A servo used in rain and dust needs a closed base, 100,000 a year. Measure from the centre of its underside, Z up. It meets a 40 x 20 mm middle case at Z = 7.7 and may enter that case's 37.7 x 17.7 mm recess up to Z = 9.3, with a 0.7 mm sealing cord round the part that enters.

Inside, a 17 mm motor at X = -9.8 reaches down to Z = 3.4. A 35.5 x 15.5 mm circuit board, its four corners notched 3.75 mm each way to clear the screw seats, must rest with its underside at Z = 2.6; its tallest lower component, at X = 9.6, Y = -5.2, needs 1.7 mm. A rubber-sleeved lead leaves through the +X end at Z = 5.3 and needs an opening about 6 mm wide. Four 2 mm screws enter from below at X = ±17.3, Y = ±7.3, pulling 150 N each. Their heads, 4.4 mm across and 1.6 high, must not stand out, and each has a 2 x 0.6 O-ring on its shank.

The base needs stiff screw seats and many small rests, so I mould it in PA6-GF30, drawn along Z.

The floor is 1 mm thick, which leaves 1.6 mm under the board. A shallow well, 0.15 mm deep, gives the tallest component its extra height. Six ribs, 1 mm thick, carry the board at Z = 2.6.

Open corner recesses 1.7 mm deep sink the screw heads by 0.1 mm. Above each, a 2.9 mm gland squeezes the O-ring by 25% on the shank, and thick corner pads take the clamping force.

A 37.5 x 17.5 mm spigot rises to Z = 9.3 and holds the sealing cord in place. It is cut away round the motor, which needs the room. The lead's notch is open at the top, so the cover slides over the sleeve as the case closes. Its sides lean 4 degrees, because the two mould halves shut on each other there.

CAD program (CadQuery, mm):

```python
"""Bottom cover."""

from math import atan, degrees, radians, tan
import cadquery as cq

CASE_L = 40
CASE_W = 20
CORNER_R = 1.5
DRAFT = 0.6
WALL = 1.0
LOWER_SEAM = 7.7
SCREW_X, SCREW_Y = 17.3, 7.3
SCREW_SEAT = 1.7
SCREW_CLEAR = 2.2
SCREWS = [(sx * SCREW_X, sy * SCREW_Y) for sx in (1, -1) for sy in (1, -1)]
SPIGOT_L, SPIGOT_W, SPIGOT_R = 37.5, 17.5, 0.9  # outline of the spigot
LEAD_IN = 0.3
ROOM_R = 1.05
GASKET_CORD = 0.7
# Gears: module, teeth
MOTOR_PINION, WHEEL_1 = (0.3, 9), (0.3, 51)
PINION_3, OUTPUT_WHEEL = (0.4, 13), (0.4, 41)


def centres(pinion, wheel):
    return pinion[0] * (pinion[1] + wheel[1]) / 2


OUTPUT_X = 10
CENTRE_X = round(OUTPUT_X - centres(PINION_3, OUTPUT_WHEEL), 3)
MOTOR_X = round(CENTRE_X - centres(MOTOR_PINION, WHEEL_1), 3)
DECK_Z = 23.4
LOWER_LEDGE = 9.3
BASE_BEVEL_H, BASE_BEVEL_W, BASE_BLEND, RECESS_R = 1.6, 0.9, 0.6, 2.35
BASE_T, BASE_WALL, BASE_FILLET = 1.0, 2.05, 0.5
BASE_MOTOR_PLAY, MOTOR_GAP = 0.15, 7.2
PAD_R, PAD_TOP, POST_R = 3.1, 3.4, 1.9
SCREW_GLAND_D = 2.9
SCREW_GLAND_H = 0.8
MOTOR_D = 17
MOTOR_L = 20
MOTOR_Z = DECK_Z - MOTOR_L
BOARD_W = 15.5
BOARD_T = 0.8
BOARD_Z = MOTOR_Z - BOARD_T
AMPLIFIER_X, SHUNT_Y = 9.6, -5.22               # the shunt's amplifier is the tallest part under the board, and has a well in the cover's floor
WELL_W, WELL_DEPTH = 4, 0.15
BOARD_RESTS, REST_L = [(-2, 8.1), (-2, -8.1), (13, 8.1), (13, -8.1), (17.6, 2.2), (17.6, -2.2)], 2
NOTCH_W, NOTCH_Z, NOTCH_LEAN = 6, 3.7, 4                              # its sides lean, since the mould's halves shut on each other there
EDGE_BREAK = 0.2


def level(z):
    return cq.Workplane("XY", origin=(0, 0, z))


def rounded(plane, length, width, radius):
    """Outline of a rounded rectangle."""
    return plane.rect(length - 2 * radius, width - 2 * radius).offset2D(radius)


def corner_posts(z, radius):
    """Outlines of four round screw posts, each run out past its corner of the case."""
    points = [(x + 2 * x / abs(x), y + 2 * y / abs(y)) for x, y in SCREWS]
    return rounded(level(z).pushPoints(points), 2 * radius + 4, 2 * radius + 4, radius)


lean = tan(radians(DRAFT)) * (LOWER_SEAM - BASE_BEVEL_H)
spigot = (
    rounded(level(LOWER_SEAM), SPIGOT_L, SPIGOT_W, SPIGOT_R)
    .extrude(LOWER_LEDGE - LOWER_SEAM)
    .faces(">Z").edges().chamfer(LEAD_IN)
)
# It stops short of the motor, which backs the gasket there, and its corners are open beside the screws' mouths
spigot = (
    spigot
    .cut(level(LOWER_SEAM).center(MOTOR_X, 0).rect(MOTOR_GAP, CASE_W).extrude(LOWER_LEDGE - LOWER_SEAM))
    .cut(level(LOWER_SEAM).center(MOTOR_X, 0).rect(CASE_L / 2, MOTOR_GAP).extrude(LOWER_LEDGE - LOWER_SEAM))
    .cut(corner_posts(LOWER_SEAM + GASKET_CORD, SCREW_CLEAR / 2 + EDGE_BREAK).extrude(LOWER_LEDGE - LOWER_SEAM))
)

bevel = rounded(level(BASE_BEVEL_H), CASE_L - 2 * lean, CASE_W - 2 * lean, CORNER_R - lean).extrude(
    -BASE_BEVEL_H, taper=degrees(atan(BASE_BEVEL_W / BASE_BEVEL_H))
)
cover = (
    rounded(level(LOWER_SEAM), CASE_L, CASE_W, CORNER_R)
    .extrude(BASE_BEVEL_H - LOWER_SEAM, taper=DRAFT)
    .union(bevel)
    .faces("<Z").edges().fillet(BASE_BLEND)
    .union(spigot)
)

# Hollow, with room for the motor, a pad and a post in each corner, and the board's rests
motor = (
    level(MOTOR_Z - LEAD_IN)
    .center(MOTOR_X, 0)
    .circle(MOTOR_D / 2 + BASE_MOTOR_PLAY)
    .extrude(LOWER_LEDGE - MOTOR_Z + LEAD_IN, taper=-DRAFT)
)
rests = (
    level(0)
    .pushPoints([(x, y) for x, y in BOARD_RESTS if abs(y) > BOARD_W / 2])
    .rect(WALL, REST_L)
    .pushPoints([(x, y) for x, y in BOARD_RESTS if abs(y) <= BOARD_W / 2])
    .rect(REST_L, WALL)
    .extrude(BOARD_Z)
)
room = (
    rounded(level(LOWER_LEDGE), CASE_L - 2 * BASE_WALL, CASE_W - 2 * BASE_WALL, ROOM_R)
    .extrude(BASE_T - LOWER_LEDGE, taper=DRAFT)
    .faces("<Z").edges().fillet(BASE_FILLET)
    .cut(corner_posts(0, PAD_R).extrude(PAD_TOP))
    .cut(corner_posts(LOWER_LEDGE, POST_R).extrude(PAD_TOP - LOWER_LEDGE, taper=-DRAFT))
    .union(motor)
    .cut(rests)
)
cover = cover.cut(room)

# Well under the shunt's amplifier
cover = cover.cut(
    rounded(level(BASE_T).center(AMPLIFIER_X, SHUNT_Y), WELL_W, WELL_W, BASE_FILLET).extrude(-WELL_DEPTH)
)

# Open corner recesses, seal glands and holes for the case screws
cover = (
    cover
    .cut(corner_posts(0, RECESS_R).extrude(SCREW_SEAT))
    .cut(level(SCREW_SEAT).pushPoints(SCREWS).circle(SCREW_GLAND_D / 2).extrude(SCREW_GLAND_H))
    .cut(level(SCREW_SEAT).pushPoints(SCREWS).circle(SCREW_CLEAR / 2).extrude(LOWER_LEDGE - SCREW_SEAT))
)

# Notch for the grommet
cover = cover.cut(
    level(LOWER_LEDGE)
    .center(CASE_L / 2 - BASE_WALL / 2, 0)
    .rect(3 * BASE_WALL, NOTCH_W)
    .extrude(NOTCH_Z - LOWER_LEDGE, taper=NOTCH_LEAN)
)

result = cover
```
